Each arm of our reception robot glows blue on its outer side. Please design the window for that light; there are two per robot, 600 a year.

The datum is the shoulder axis on the inner face of the arm's 3 mm metal plate, with x down the arm. The arm's outer shell is a smooth curved skin, 2.5 mm thick, whose surface lies 23 to 33 mm out from the datum. It has an oval opening, 250 mm long and 64 mm wide, centred at x 85. A strip of lights 10 mm wide lies on the plate's middle from x 40 to 210.

The plate has three rubber grommets with 3 mm bores: at x -22 on the centre line, and at x 140, 14 mm to each side. The screws that hold the arm to its shaft lie under the window, so a technician must be able to take it off from outside and leave no mark. Children will press on it.

The window continues a double-curved skin, so it is injection moulded, in blue polycarbonate, which takes a child's knocks better than acrylic. Its outer face follows the shell's surface, with the same 2.5 mm wall and a gap of 0.2 mm round the edge.

Pressing and holding should be kept apart. Eight posts stand on the metal plate near the window's edge, and carry a push between them straight to it: at x -22 and 195, 10 mm to each side, and at x 45 and 130, 26 mm to each side. Three pegs of 3.3 mm stick in the 3 mm grommets and hold by friction. Their tips are tapered to find the bores. With no screw or glue, a suction cup pulls the window off and uncovers the arm's screws.

The posts lie so far out because a child also pushes near the edge, and beyond the posts only the pegs' friction keeps the window from tipping out. Four posts close beside the light strip, at x 45 and 170, would leave 84 mm of window above them, 40 mm below and 15 mm at the sides: 50 N over the upper peg would ask 13 N of each peg, and 50 N at the middle of a side 15 N. With the eight, the middle of a side lies only 6 mm beyond the posts, and 50 N anywhere on the window asks less than 4 N of each peg.

Posts and pegs are drafted to leave the mould. The upper tip of the oval is cut to a small flat, which leaves 0.7 mm to the shell. The gate sits there, and its stub stays out of the shell's way.

The part in FreeCAD (millimetres):

```python
"""Fin lens. Its posts stand on the spine and its pegs stick in rubber grommets; a suction cup pulls it off the hub's screws."""

import math
import FreeCAD as App
import Part
from FreeCAD import Vector

MOULDED_WALL = 2.5
GATE_GAP = 0.7  # the lens's upper tip leaves this room to the shell for the gate's vestige
SPINE_T = 3
FIN_ROWS = [
    (-67, -67, 67, -35, 29, (2.2, 3.6), -6),
    (15, -67, 67, -35, 31, (2.2, 3.6), -2),
    (48, -67, 67, -34, 33, (2.2, 3.4), 1),
    (68, -67, 67, -27, 33, (2.2, 3), 2),
    (88, -66, 66, -16, 33, (2.2, 2.6), 2),
    (150, -63, 63, -13, 32, (2.2, 2.4), 1),
    (220, -56, 56, -15, 27, (2.2, 2.4), -2),
    (300, -44, 44, -19, 17, (2.2, 2.4), -7),
    (370, -31, 31, -23, 4, (2.2, 2.4), -12),
    (425, -22, 22, -24, -4, (2.2, 2.4), -15),
]
FIN_TIP = 22
FIN_SEAM = 0.3
FIN_LENS, FIN_LENS_AT = (250, 64), 85
FIN_LENS_POSTS = [(-22, 10), (-22, -10), (45, 26), (45, -26), (130, 26), (130, -26), (195, 10), (195, -10)]  # near the edge, so that a push there doesn't tip the lens out
FIN_LENS_PEGS, PEG_GROMMET = [(-22, 0), (140, 14), (140, -14)], (5, 3, 8, 1.5)  # grommet: hole, bore, flange and its thickness
SIDES = (1, -1)


def tan(degrees):
    return math.tan(math.radians(degrees))


def smooth(rows, steps, count):
    """Rows at even steps, on curves that pass through the given ones and never overshoot them."""
    rates = [[(v - u) / h for u, v in zip(a, b)] for a, b, h in zip(rows, rows[1:], steps)]
    slopes = [rates[0], *([2 * p * q / (p + q) if p * q > 0 else 0 for p, q in zip(a, b)] for a, b in zip(rates, rates[1:])), rates[-1]]
    out = []
    for i in range(count):
        s, k = i * sum(steps) / (count - 1), 0
        while k < len(steps) - 1 and s > steps[k]:
            s, k = s - steps[k], k + 1
        t, h = s / steps[k], steps[k]
        out.append([(1 + 2 * t) * (1 - t) ** 2 * a + t * (1 - t) ** 2 * h * p + t * t * (3 - 2 * t) * b + t * t * (t - 1) * h * q for a, b, p, q in zip(rows[k], rows[k + 1], slopes[k], slopes[k + 1])])
    return out


def spline(points, start, end):
    """A cubic spline through points at the parameters 0, 1, 2..., with the given derivatives at its ends."""
    last = len(points) - 1
    shares, slopes = [0.0], [start]
    for k in range(1, last):
        share = 1 / (4 - shares[-1])
        slopes.append(((points[k + 1] - points[k - 1]) * 3 - slopes[-1]) * share)
        shares.append(share)
    slopes.append(end)
    for k in range(last - 1, 0, -1):
        slopes[k] = slopes[k] - slopes[k + 1] * shares[k]
    inner = [points[k] * 2 - points[k + 1] + (slopes[k] * 2 + slopes[k + 1]) * (1 / 3) for k in range(1, last)]
    poles = [points[0], points[0] + start * (1 / 3), *inner, points[-1] - end * (1 / 3), points[-1]]
    curve = Part.BSplineCurve()
    curve.buildFromPolesMultsKnots(poles, [4] + [1] * (last - 1) + [4], [float(k) for k in range(last + 1)], False, 3)
    return curve


def fin_section(x, y0, y1, z0, z1, n, mid, slope, side):
    """Half an outline across the fin, on one side of the parting; it leans in by slope, the draft."""
    half, high, power = (y1 - y0) / 2, (z1 if side > 0 else z0) - mid, n[side < 0]
    lean = min(slope * abs(high), 0.6 * half)
    turns = [k * math.pi / 200 for k in range(201)]
    rise = [abs(math.sin(t)) ** (2 / power) if 0 < k < 200 else 0 for k, t in enumerate(turns)]
    fine = [((half - lean * r) * math.copysign(abs(math.cos(t)) ** (2 / power), math.cos(t)), mid + high * r) for t, r in zip(turns, rise)]
    run = [0]
    for a, b in zip(fine, fine[1:]):
        run.append(run[-1] + math.dist(a, b))
    points = [fine[0]]
    for k in range(1, 12):
        s = run[-1] * k / 12
        i = max(j for j in range(200) if run[j] <= s)
        points.append([a + (b - a) * (s - run[i]) / (run[i + 1] - run[i]) for a, b in zip(fine[i], fine[i + 1])])
    points.append(fine[-1])
    ways = [Vector(0, -lean, way * high).normalize() * (run[-1] / 12) for way in SIDES]
    curve = spline([Vector(x, *p) for p in points], *ways)
    return Part.Wire([curve.toShape(), Part.makeLine(Vector(x, y0, mid), Vector(x, y1, mid))])


def fin_end(row, depth, barrel):
    """Rows that close an end of the fin over depth, as a dome or as a barrel about the shoulder axis."""
    x, y0, y1, z0, z1, n, mid = row
    shares = [(f, 1 - (1 - f) ** 3 * 0.9 if barrel else 0.2 + 0.8 * f) for f in (0.12, 0.2, 0.3, 0.4, 0.5, 0.6, 0.7, 0.8, 0.87, 0.93, 0.97, 0.99, 1)]
    return [(x + depth * (1 - math.sqrt(1 - f * f)), y0 * f, y1 * f, mid + (z0 - mid) * g, mid + (z1 - mid) * g, n, mid) for f, g in shares]


def fin_rows(side, wall):
    rows = FIN_ROWS
    if wall:
        near = [(rows[max(k - 1, 0)], rows[min(k + 1, len(rows) - 1)]) for k in range(len(rows))]
        rows = [(r[0], *(r[i] + wall * math.hypot(1, (b[i] - a[i]) / (b[0] - a[0])) * (1 if i % 2 else -1) for i in range(1, 5)), *r[5:]) for r, (a, b) in zip(rows, near)]
    first, last = (rows[0][0] + wall, *rows[0][1:]), (rows[-1][0] - wall, *rows[-1][1:])
    rows = fin_end(first, first[2], side < 0) + rows[1:-1] + fin_end(last, wall - FIN_TIP, False)[::-1]
    flat = [(*r[:5], *r[5], r[6]) for r in rows]
    steps = [math.hypot(b[0] - a[0], 2 * (b[1] - a[1])) for a, b in zip(flat, flat[1:])]
    return [(*r[:5], (r[5], r[6]), r[7] + side * (-1 if wall else FIN_SEAM / 2)) for r in smooth(flat, steps, 40)]


def fin_body(side, wall=0):
    """The fin's outer (side 1) or inner half as a solid; with a wall, the room inside it."""
    rows = fin_rows(side, wall)
    near = [(rows[max(k - 1, 0)], rows[min(k + 1, len(rows) - 1)]) for k in range(len(rows))]
    steep = [min(math.hypot(1, (b[1] - a[1]) / (b[0] - a[0])), 4) for a, b in near]
    return Part.makeLoft([fin_section(*r, tan(2) * s, side) for r, s in zip(rows, steep)], True, False, False, 8)


def fin_boss(body, side, x, y, start, diameter):
    """A drafted boss from the level start to the middle of that half's wall."""
    inside = Part.makeLine(Vector(x, y, -100), Vector(x, y, 100)).common(body)
    point = max((v.Point for v in inside.Vertexes), key=lambda p: side * p.z)
    skin = max(body.Faces, key=lambda f: side * f.CenterOfMass.z)
    normal = skin.normalAt(*skin.Surface.parameter(point))
    normal = normal if normal.z * side > 0 else normal * -1
    length = abs(point.z - start) + diameter
    post = Part.makeCone(diameter / 2, diameter / 2 + length * tan(0.7), length, Vector(x, y, start), Vector(0, 0, side))
    return post.cut(Part.makeCylinder(20, 20, point - normal * (MOULDED_WALL * 0.55), normal))


def fin_lens_prism(grow=0):
    outline = Part.Ellipse(Vector(FIN_LENS_AT, 0, 0), FIN_LENS[0] / 2 + grow, FIN_LENS[1] / 2 + grow)
    return Part.Face(Part.Wire([outline.toShape()])).extrude(Vector(0, 0, 50))


FIN_LENS_END = FIN_LENS_AT - FIN_LENS[0] / 2 + GATE_GAP

tip, peg = -3, PEG_GROMMET[1] + 0.3
body = fin_body(1)
lens = body.cut(fin_body(1, MOULDED_WALL))
lens = lens.common(fin_lens_prism(-0.2))
lens = lens.common(Part.makeBox(300, 100, 100, Vector(FIN_LENS_END, -50, -10)))
bosses = [fin_boss(body, 1, x, y, SPINE_T, 3.2) for x, y in FIN_LENS_POSTS]
bosses += [fin_boss(body, 1, x, y, tip, peg) for x, y in FIN_LENS_PEGS]
bosses += [Part.makeCone(peg / 4, peg / 2, 2, Vector(x, y, tip - 2)) for x, y in FIN_LENS_PEGS]

result = lens.fuse(bosses)
Part.show(result)
```
